- Holds a drone's battery pack in place on the deck; two straps pull the pack down.
- Datum: pack centre, +y to the tail, tray underside z = 0.
- Pack: base 124.1 x 230.1 mm, 1.75 kg, lying on a 2 mm foam pad, which is cut out at the tray's windows and has 8 mm holes round the screw heads. A breather 14 mm across under the pack at (0, 83.5) needs open air.
- Fixings: M3 at (±52, -95) and (±52, 90), on spacers that leave 3.8 mm over the deck. Button heads are 1.65 mm high.
- Straps: 16 mm wide, round tray and pack at y = -67 and 61.
- Load: 55 N, just over the pack at 3 g, in any direction.
- Rain; the pack is changed several times a day.
- 250 a year.

Straps are good at holding down but let a pack creep, so the tray itself must stop it sideways and endways. Four upturned lips do that.

The tray measures 127 x 233 mm over its lips. With 1 mm sheet this leaves about 0.4 mm of play round the pack. The side lips are 8 mm high and the end lips 12 mm, so above the floor and the pad they overlap the pack by 5 and 9 mm. All four stop short of the corners, so they fold from one flat blank with no corner weld.

Three windows, 88 x 60 mm, take out weight. The rear one spans y = 40 to 100 and keeps the breather open. The screw heads stay below the top of the 2 mm pad.

5052-H32 folds at a 1 mm inside radius without cracking. Laser and press brake suit this quantity, as no stamping tool is needed, and anodising guards against rain and rubbing.

The model, in CadQuery:

```python
"""Battery tray. Its four lips place the pack and stop it; the straps only hold it down."""

from math import radians, tan
import cadquery as cq

CLEAR = {2.5: 2.9, 3: 3.4, 4: 4.5}  # clearance drills
DRAFT = 1  # degrees, on mouldings
WALL_T = 1
BATTERY_L = 228
BATTERY_W = 122
BATTERY_H = 63
CASE_T = 1.5
CASE_H = BATTERY_H - CASE_T
CASE_FLARE = 2 * CASE_H * tan(radians(DRAFT))
BASE_W = BATTERY_W + CASE_FLARE
BASE_L = BATTERY_L + CASE_FLARE
TRAY_SCREWS = [(x, y) for x in (-52, 52) for y in (-95, 90)]  # from the battery's middle
TRAY_W, TRAY_L = round(BASE_W + 2 * WALL_T + 0.8), round(BASE_L + 2 * WALL_T + 0.8)  # over its lips
SIDE_LIP, END_LIP = (216, 8), (70, 12)  # length and height
TRAY_WINDOW = (88, 60, 10)
TRAY_WINDOWS = (-70, 0, 70)
STANDING = (True, True, False)


def make_channel(length, width, height, t=WALL_T):
    """A U of sheet along x, standing on its web; its flanges stand upright, and its bends have the radius of its thickness."""
    inside = (
        cq.Workplane("XY", origin=(0, 0, t))
        .box(length, width - 2 * t, height - t, centered=STANDING)
        .edges("|X and <Z")
        .fillet(t)
    )
    return (
        cq.Workplane("XY")
        .box(length, width, height, centered=STANDING)
        .edges("|X and <Z")
        .fillet(2 * t)
        .cut(inside)
    )


def tray_openings(hole):
    length, width, radius = TRAY_WINDOW
    windows = (
        cq.Workplane("XY")
        .pushPoints([(0, y) for y in TRAY_WINDOWS])
        .box(length, width, WALL_T, centered=STANDING)
        .edges("|Z")
        .fillet(radius)
    )
    screws = cq.Workplane("XY").pushPoints(TRAY_SCREWS).circle(hole / 2).extrude(WALL_T)
    return windows.union(screws)


sides = make_channel(SIDE_LIP[0], TRAY_W, SIDE_LIP[1]).rotate((0, 0, 0), (0, 0, 1), 90)
ends = make_channel(END_LIP[0], TRAY_L, END_LIP[1])
tray = sides.union(ends).cut(tray_openings(CLEAR[3]))

result = tray
```
